A 40 mm corrugated conduit crosses the top of a robot's elbow and has to be held there at a slant.

Origin: the centre of four cast bosses on the elbow.
- The bosses have M6 threads on a 90 × 112 mm rectangle, x by y. Their tops are level, and the casting between them is not machined.
- The conduit's clamp is a bought block with a 71 × 30 mm foot and two M6 screws 52 mm apart. Its centre must be at x 10, y −46, and its long side turned 26° from x.
- The clamp's screws come from above, and nothing can be reached underneath.
- Outdoor weather does not matter, but workshop dust and splashes do.
- Make 100 a year.

The clamp's slant does not match the bosses, so a flat plate bridges them and takes the clamp wherever it is needed. The casting keeps four plain bosses.

Nuts could not be held underneath, so the clamp's two M6 holes are tapped in the plate. That sets 6 mm of S235: one screw diameter of thread, in steel.

The turned clamp reaches to about y −75, and the plate ends at −76, so the whole foot is supported. The plate is 136 × 152 mm with 5 mm corners. The nearest fixing screw's head clears the clamp's foot by about 4 mm, so either can be undone alone.

It is laser-cut with its four fixing holes. The clamp's two holes are drilled and tapped in a jig, and the plate is tumbled and painted.

The part in FreeCAD (millimetres):

```python
"""Conduit plate."""

import math
import FreeCAD as App
import Part
from FreeCAD import Vector

CLEAR = {3: 3.4, 4: 4.5, 5: 5.5, 6: 6.6, 8: 9, 10: 11, 12: 13.5, 16: 18}
CONDUIT_PLATE, CONDUIT_PLATE_AT, CONDUIT_PLATE_SCREWS = (136, 152, 6), (-18, -12), (90, 112)
ELBOW_CLAMP = (-8, 34, 26)  # x, z, degrees; x and z are the elbow's own, as in CONDUIT_PLATE_AT, the bosses' centre; the plate's y runs along -z
CLAMP_SCREWS = 52


def polar(radius, angle, centre=(0, 0)):
    return centre[0] + radius * math.cos(math.radians(angle)), centre[1] + radius * math.sin(math.radians(angle))


def ring(pcd, count, start=0, centre=(0, 0)):
    return [polar(pcd / 2, start + 360 * k / count, centre) for k in range(count)]


def grid(across, along, centre=(0, 0)):
    return [(centre[0] + i * across / 2, centre[1] + j * along / 2) for i, j in ((-1, -1), (1, -1), (1, 1), (-1, 1))]


PLATE_CLAMP = (ELBOW_CLAMP[0] - CONDUIT_PLATE_AT[0], CONDUIT_PLATE_AT[1] - ELBOW_CLAMP[1])
CLAMP_FIXING = ring(CLAMP_SCREWS, 2, ELBOW_CLAMP[2], PLATE_CLAMP)
PLATE_FIXING = grid(*CONDUIT_PLATE_SCREWS)


def pad(width, height, corner, amount):
    box = Part.makeBox(width, height, amount, Vector(-width / 2, -height / 2, 0))
    uprights = [e for e in box.Edges if e.BoundBox.ZLength > amount / 2]
    return box.makeFillet(corner, uprights)


def holes(spots, d, depth):
    return [Part.makeCylinder(d / 2, depth, Vector(x, y, 0)) for x, y in spots]


width, length, thick = CONDUIT_PLATE
plate = pad(width, length, 5, thick)
for hole in holes(PLATE_FIXING, CLEAR[6], thick) + holes(CLAMP_FIXING, 6, thick):
    plate = plate.cut(hole)

result = plate
Part.show(result)
```
